- Locks a drone's folding arm straight, by a gloved hand and without tools; it stays on the arm when open.
- All places count from the joint's face. On the inner side: a head 42.8 mm across for 12 mm, then 8 mm of right-handed square thread, 45 mm outside, 43 at the root, lead 3.
- On the outer side: a head 42.8 mm across for 12 mm, then a 39 mm sleeve. A 3 mm wave spring bears on that head's back: 3.5 mm high when free, 1.1 kN when flat.
- Hovering needs 0.73 kN to keep the faces shut. At peak thrust the joint bends with 49 N m.
- A spring leaf, 2.4 mm wide at its tip, ends 20.6 mm inward of the face, 23 to 24 mm from the axis. It must stop any loosening until it is pressed down.
- A hose passes 42 mm below the arm's axis.
- Mud, rain and spray; 3,000 a year.

One ring has to screw, press and sleeve. I turn it from thick 6061-T6 tube, which saves boring out a bar, then mill the grip and the ratchet, and anodise it.

A 42.9 mm bore runs over both heads with 0.1 mm of play, so the nut shares the bending once the spring's force is passed. Its thinnest ring, between the thread's 45.4 mm relief and the flutes, has a section modulus of 2340 mm³. If it took all 49 N m, that would be 21 MPa.

At the outer end a lip, 39.1 mm in bore and 9.5 mm long, guides the nut on the sleeve and presses the spring.

The mouth has 24 ratchet teeth. One tooth is 3 / 24 = 0.125 mm of travel, so the spring still presses an estimated 0.8 kN if the nut settles back by one. Ramps let it click home; square flanks block the way back.

Outside it is 50 mm across and 47 long, with twelve flutes for the glove.

CAD program (FreeCAD, mm):

```python
"""Lock nut. Its mouth is z = 0, 22.5 mm inward of the joint's face; z points outward along the arm."""

import math
import FreeCAD as App
import Part
from FreeCAD import Vector

EDGE = 0.5  # lead-in chamfers
HEAD_L = 12
THREAD_PITCH = 3
THREAD_GROOVE = 1.6
THREAD_L = 8
THREAD_BEVEL = 1  # the threads of the nut and of the fork, the joint's inner half, are chamfered to the root at both ends
NUT_D, NUT_BEVEL, NUT_STEP, NUT_FLUTES, FLUTE_D, FLUTE_DEPTH, FLUTE_L, FLUTE_TURN = 50, 1.5, (45, 7), 12, 10, 0.9, 37, -3.5
NUT_MOUTH, NUT_BORE, NUT_RELIEF, NUT_FIT, NUT_LIP = (48.4, 1.5), 43.4, (45.4, 4), 42.9, (39.1, 9.5)  # the cone that rides over the catch, thread's core, relief, the bore that sleeves both heads, and the lip
RATCHET_TEETH, RATCHET_D, RATCHET_H, RATCHET_GAP = 24, 45.4, 2.5, 3  # the nut's mouth clicks over the catch on the way home, and can't turn back
RAMP_FOOT, RAMP_ANGLE = 24.3, 42  # where a tooth's ramp leaves its gap, and its slope
FLANK_PLAY = 0.03  # between the flanks that the spring loads
SPRING_T = 3
NUT_REACH = HEAD_L + THREAD_L + RATCHET_H  # from the joint's face to the nut's mouth
NUT_LIP_AT = NUT_REACH + HEAD_L + SPRING_T
NUT_L = NUT_LIP_AT + NUT_LIP[1]
ORIGIN = Vector(0, 0, 0)
Z = Vector(0, 0, 1)


def tan(a):
    return math.tan(math.radians(a))


def turned(profile):
    """A solid of revolution about z, from (diameter, z)."""
    points = [Vector(d / 2, 0, z) for d, z in profile]
    return Part.Face(Part.makePolygon(points + points[:1])).revolve(ORIGIN, Z, 360)


def coil(inner, outer, lead, width, start):
    """One turn of a square thread's groove, right-handed; its middle passes +x at z = start."""
    helix = Part.makeHelix(lead, lead, (inner + outer) / 4)
    section = Part.makePolygon([
        Vector(inner / 2, 0, -width / 2),
        Vector(outer / 2, 0, -width / 2),
        Vector(outer / 2, 0, width / 2),
        Vector(inner / 2, 0, width / 2),
        Vector(inner / 2, 0, -width / 2),
    ])
    turn = Part.Wire(helix).makePipeShell([section], True, True)
    return turn.translated(Vector(0, 0, start))


def thread_groove(inner, outer, lead, width, start, turns):
    """A square thread's groove, one solid a turn."""
    turn = coil(inner, outer, lead, width, start)
    return [turn.translated(Vector(0, 0, k * lead)) for k in range(turns)]


FORK_GROOVE_Z = -HEAD_L - THREAD_L - 1.5 * THREAD_PITCH
NUT_GROOVE_Z = FORK_GROOVE_Z + NUT_REACH + THREAD_GROOVE - FLANK_PLAY
NUT_THREAD_END = RATCHET_H + THREAD_L
NUT_RELIEF_END = NUT_THREAD_END + NUT_RELIEF[1]
NUT_GRIP = NUT_L - NUT_STEP[1]
NUT_OUTSIDE = [(NUT_D - 2 * EDGE, 0), (NUT_D, EDGE), (NUT_D, NUT_GRIP - NUT_BEVEL), (NUT_D - 2 * NUT_BEVEL, NUT_GRIP), (NUT_STEP[0], NUT_GRIP), (NUT_STEP[0], NUT_L - EDGE), (NUT_STEP[0] - 2 * EDGE, NUT_L)]
NUT_INSIDE = [(NUT_MOUTH[0], 0), (RATCHET_D, NUT_MOUTH[1]), (RATCHET_D, RATCHET_H), (NUT_BORE, RATCHET_H + THREAD_BEVEL),
              (NUT_BORE, NUT_THREAD_END - THREAD_BEVEL), (NUT_RELIEF[0], NUT_THREAD_END), (NUT_RELIEF[0], NUT_RELIEF_END), (NUT_BORE, NUT_RELIEF_END),
              (NUT_BORE, NUT_RELIEF_END + EDGE), (NUT_FIT, NUT_RELIEF_END + 3 * EDGE),
              (NUT_FIT, NUT_LIP_AT), (NUT_LIP[0], NUT_LIP_AT), (NUT_LIP[0], NUT_L)]
FLUTE_R = (NUT_D + FLUTE_D) / 2 - FLUTE_DEPTH


def ratchet_gap():
    """The gap on +x. Tightening takes the catch toward +y, up the ramp; loosening meets the square flank."""
    side, inner, outer = RATCHET_GAP / 2, NUT_BORE / 2, NUT_D / 2 + 1
    points = [Vector(inner, -side, 0), Vector(outer, -side, 0), Vector(outer, side, 0), Vector(RAMP_FOOT, side, 0),
              Vector(inner, side + (RAMP_FOOT - inner) / tan(RAMP_ANGLE), 0)]
    return Part.Face(Part.makePolygon(points + points[:1])).extrude(Vector(0, 0, RATCHET_H))


nut = turned(NUT_OUTSIDE + NUT_INSIDE[::-1])
for groove in thread_groove(NUT_BORE - 1, NUT_RELIEF[0] - 0.1, THREAD_PITCH, THREAD_GROOVE, NUT_GROOVE_Z, 4):
    nut = nut.cut(groove)

flute = Part.makeCylinder(FLUTE_D / 2, FLUTE_L, Vector(FLUTE_R, 0, 0))
nut = nut.cut([flute.rotated(ORIGIN, Z, FLUTE_TURN + k * 360 / NUT_FLUTES) for k in range(NUT_FLUTES)])

gap = ratchet_gap()
nut = nut.cut([gap.rotated(ORIGIN, Z, k * 360 / RATCHET_TEETH) for k in range(RATCHET_TEETH)])

result = nut
Part.show(result)
```
